A rocker under a gym machine's knee pads has an upright post with a bar out to each side. Each bar carries one knee pad on an arm, and a rubber bumper at its tip. Distances run outward from the post's middle.

- Post: flat oval steel tube, 101.5 × 50.7 mm, its rounded side facing the bar. The bar is welded to it, square to the post.
- Arm: oval tube, 69.75 × 38 mm, welded to the bar's rear side at 107 mm. The pad's middle is 292 mm behind the bar's axis.
- Tip: at 238 mm a 6.35 mm flange is welded on. The bumper's spigot passes through it and 14 mm into the bar, and needs an opening of 59.75 × 28 mm, tall side along the post.
- Loads: 1,560 N down on the pad, and about 1 kN inward on the bumper.
- Powder coated after welding.
- 600 a year.

The pad hangs far behind the bar, so the bar is mostly twisted: 1,560 N × 292 mm = 455 Nm. A closed tube suits that. I use S355 flat oval tube, 69.75 × 38 mm with a 5 mm wall, whose bore is the opening that the bumper needs.

The twist gives only about 24 MPa of shear. The thick wall is there for the arm's joint: the arm pushes and pulls on the bar's flat side, and local bending stress falls with the square of the thickness. A 3 mm wall would see nearly three times as much.

The bar is sawn to length and notched at its inner end with a 50 mm hole saw, a stock size that matches the post's 50.7 mm round. Set slightly outward, the notch closes on the post within about 0.3 mm, good for a weld all round. The outer end is cut square for the flange.

CAD program (OpenSCAD, mm):

```openscad
// Cross bar.

$fn = 96;

BIG = [101.5, 50.7];
SMALL = [69.75, 38];
HEAVY = 5; // the bar's wall, thick for the arm's joint
COPE = 14;
NOTCH_D = 50;
BAR_X = 238;
BAR_START = BIG[0] / 2 - COPE;
NOTCH_OFF = (BIG[0] - NOTCH_D) / 2 + 0.3; // the sawn notch clears the larger tube's round

module slot(length, width) {
    hull()
        for (side = [-1, 1])
            translate([0, side * (length - width) / 2])
                circle(d = width);
}

module notch() {
    translate([0, 0, NOTCH_OFF])
        rotate([90, 0, 0])
            cylinder(h = 2 * SMALL[0], d = NOTCH_D, center = true);
}

module bar() {
    difference() {
        translate([0, 0, BAR_START])
            linear_extrude(height = BAR_X - BAR_START)
                difference() {
                    slot(SMALL[0], SMALL[1]);
                    slot(SMALL[0] - 2 * HEAVY, SMALL[1] - 2 * HEAVY);
                }
        notch();
    }
}

bar();
```
